Top cover for a 2.5 kg quadcopter, 20 a year. It protects the electronics, lets out about 14 W of heat and carries a 150 g camera that looks forward.

Datum: centre of the aircraft, z from the ground, y forward.

- It rests at z = 82.6 on two flat braces, one at each end, and is held by M3 x 12 screws at x = ±60.9, y = ±35.9. Each screw must reach at least 7.6 mm below that face.
- The braces' outer edge runs from (±72.2, 35.9) to y = 58 in the middle, and the same at the rear.
- A separate cap over the boards, 40 x 35 mm, has its top at z = 96.5. A tab on it, 14 wide and centred on x = 2, reaches y = 22. The cap must lift out from above.
- Other boards and wires reach z = 84.5.
- Wires come in at both sides, between the arms.

Nothing may stand above z = 110.

The cover must shed heat, clear a cap in its middle and still carry a camera. I make it a shallow dome of PETG, 5 mm thick, which rises to just under z = 98, printed on its two feet with support beneath.

Eleven slots, 86 x 4.5 mm at a pitch of 9.5, let the heat rise and leave ribs 5 mm wide. A 41 x 36 mm window, with a notch for the tab, gives the cap 0.5 mm all round. It cuts some ribs through, so a bar 3 mm wide and 5 high along each side ties them to the whole ones.

The camera sits ahead of the window on a flat at z = 89, about 30 mm long, widening forward and open to the front. It is 4 mm thick, which clears the wires, and the slots in it take ties.

The sides are drawn in to x = ±51.5 to let the wires through. Spot faces leave 4 mm under the screw heads, so 8 mm of screw reaches below the foot.

The model, in CadQuery:

```python
"""Canopy."""

import math
import cadquery as cq

FAN_X, FAN_Y = 109, 84
HEIGHT = 80  # nacelles and arms
ARM_ANGLE = 45
CORNERS = {"rear left": (-1, -1), "rear right": (1, -1), "front right": (1, 1), "front left": (-1, 1)}
M3_CLEAR = 3.4
ARM_T = 16
ARM_SEAM = 60
ARM_BACK = 77
OPENING_X = 41
CANOPY_SCREW = 68  # along the arm
DOME_A, DOME_B, DOME_N, DOME_TOP, DOME_DROP, DOME_FULL = 81, 58, 2.7, 98, 14.4, 0.45
BRACE_T, BRACE_INNER = 2.6, 50.5
CANOPY_T = 5
WAIST_X, WAIST_ROUND, SPOT_Z, SPOT_D = 51.5, 10, 86.6, 6
VENTS, VENT_PITCH, VENT_L, VENT_W, VENT_ROUND = 11, 9.5, 86, 4.5, 0.6
FLAT_Z, FLAT_T, FLAT_W, FLAT_FLARE, EDGE_ROUND = 89, 4, (26, 42), 3, 1.2
TIE_BAR_T, TIE_BAR_H = 3, 5
CAP_W = 40
CAP_L = 35
AERIAL_X = (-2, 6)
LUG_W = 14
LUG_L = 4.5
ARMS = [cq.Location((x * FAN_X, y * FAN_Y, 0), (0, 0, 1), math.degrees(math.atan2(-y * math.sin(math.radians(ARM_ANGLE)), -x * math.cos(math.radians(ARM_ANGLE))))) for x, y in CORNERS.values()]


def on_arm(along, across):
    """A point of the front right arm, in plan."""
    p = (ARMS[2] * cq.Location((along, across, 0))).toTuple()[0]
    return p[0], p[1]


def rim_y(x):
    """The front edge of the canopy."""
    return DOME_B * (1 - (abs(x) / DOME_A) ** DOME_N) ** (1 / DOME_N)


ARM_TIP = on_arm(ARM_SEAM, ARM_T / 2)
BACK_OUT, BACK_IN = on_arm(ARM_BACK, ARM_T / 2), on_arm(ARM_BACK, -ARM_T / 2)
RIM_POINTS = [(-ARM_TIP[0], ARM_TIP[1]), *((x, rim_y(x)) for x in range(-60, 61, 15)), ARM_TIP]
BRACE_EDGE = [BACK_OUT, BACK_IN, (BACK_IN[0] - 2, BRACE_INNER - 4), (OPENING_X, BRACE_INNER)]
CANOPY_HOLES = [(x * on_arm(CANOPY_SCREW, 0)[0], y * on_arm(CANOPY_SCREW, 0)[1]) for x, y in CORNERS.values()]


def flipped(points, x=1, y=1):
    return [(x * p[0], y * p[1]) for p in points]


def dome(lowered):
    """All that lies under the canopy's crown, lowered by so much. The crown is one Bezier arch swept along another, and reaches past the outline."""
    past = 1.1
    square, fourth = (1, 0, -1 / 3, 0, 1), (1, -1, 1, -1, 1)
    poles = [(past * (k / 2 - 1), DOME_DROP * ((1 - DOME_FULL) * past ** 2 * square[k] + DOME_FULL * past ** 4 * fourth[k])) for k in range(5)]
    top, bottom = DOME_TOP - lowered, DOME_TOP - 4 * DOME_DROP
    path = cq.Workplane("YZ").bezier([(v * DOME_B, top - drop) for v, drop in poles])
    return (
        cq.Workplane("XZ", origin=(0, poles[0][0] * DOME_B, -poles[0][1]))
        .bezier([(u * DOME_A, top - drop) for u, drop in poles])
        .lineTo(past * DOME_A, bottom)
        .lineTo(-past * DOME_A, bottom)
        .close()
        .sweep(path, normal=(0, 1, 0))
    )


foot = HEIGHT + BRACE_T
flat = [(FLAT_W[0] / 2, CAP_L / 2), (FLAT_W[1] / 2, DOME_B)]
crown, hollow = dome(0), dome(CANOPY_T)

edge = [(DOME_A - 2, BACK_OUT[1]), *BRACE_EDGE]
under = [(x + FLAT_T, y) for x, y in flat]
room = (
    cq.Workplane("XY", origin=(0, 0, HEIGHT))
    .polyline([*edge, *flipped(edge, x=-1)[::-1], *flipped(edge, -1, -1), *flipped(edge, y=-1)[::-1]])
    .close()
    .extrude(DOME_TOP - HEIGHT)
    .intersect(hollow)
    .cut(
        cq.Workplane("XY", origin=(0, 0, FLAT_Z - FLAT_T))
        .polyline([*under, *flipped(under, x=-1)[::-1]])
        .close()
        .extrude(DOME_TOP - HEIGHT)
    )
)

waist_y = ARM_TIP[1] - (ARM_TIP[0] - WAIST_X) * math.tan(math.radians(ARM_ANGLE))
waist = [ARM_TIP, (WAIST_X, waist_y), (WAIST_X, -waist_y), (ARM_TIP[0], -ARM_TIP[1])]
canopy = (
    cq.Workplane("XY", origin=(0, 0, foot))
    .spline(RIM_POINTS)
    .polyline(waist)
    .spline(flipped(RIM_POINTS, y=-1)[::-1])
    .polyline(flipped(waist, x=-1)[::-1])
    .wire()
    .extrude(DOME_TOP)
    .edges("|Z")
    .filter(lambda e: abs(abs(e.Center().x) - WAIST_X) < 0.01)
    .fillet(WAIST_ROUND)
    .intersect(crown)
    .faces(">Z")
    .edges()
    .filter(lambda e: abs(e.Center().x) > WAIST_X - 1)
    .fillet(EDGE_ROUND)
    .cut(room)
)

# vents, with rounded upper edges
canopy = canopy.cut(
    cq.Workplane("XY", origin=(0, 0, foot))
    .rarray(1, VENT_PITCH, 1, VENTS)
    .slot2D(VENT_L, VENT_W)
    .extrude(DOME_TOP)
)
outside = max(canopy.faces().vals(), key=lambda f: f.Area())
canopy = canopy.newObject([e for vent in outside.innerWires() for e in vent.Edges()]).fillet(VENT_ROUND)

# the flat for a camera or video transmitter, between sloping walls
flared = [(x + FLAT_FLARE, y) for x, y in flat]
canopy = canopy.cut(
    cq.Workplane("XY", origin=(0, 0, FLAT_Z))
    .polyline([*flat, *flipped(flat, x=-1)[::-1]])
    .close()
    .workplane(offset=DOME_TOP - FLAT_Z)
    .polyline([*flared, *flipped(flared, x=-1)[::-1]])
    .close()
    .loft(ruled=True)
)

# a bar under each side of the window ties the cut ribs to the whole ones
canopy = canopy.union(
    cq.Workplane("XY", origin=(0, 0, FLAT_Z))
    .rarray(CAP_W + 1 + TIE_BAR_T, 1, 2, 1)
    .box(TIE_BAR_T, 5 * VENT_PITCH + 2, TIE_BAR_H, centered=(True, True, False))
)

# the window for the stack cap, and screw holes with their spot faces
canopy = (
    canopy
    .cut(cq.Workplane("XY", origin=(0, 0, foot)).rect(CAP_W + 1, CAP_L + 1).extrude(DOME_TOP))
    .cut(
        cq.Workplane("XY", origin=(0, 0, foot))
        .moveTo(sum(AERIAL_X) / 2, CAP_L / 2)
        .rect(LUG_W + 1, 2 * LUG_L + 1)
        .extrude(DOME_TOP)
    )
    .cut(cq.Workplane("XY", origin=(0, 0, foot)).pushPoints(CANOPY_HOLES).circle(M3_CLEAR / 2).extrude(DOME_TOP))
    .cut(cq.Workplane("XY", origin=(0, 0, SPOT_Z)).pushPoints(CANOPY_HOLES).circle(SPOT_D / 2).extrude(CANOPY_T))
)

result = canopy
```
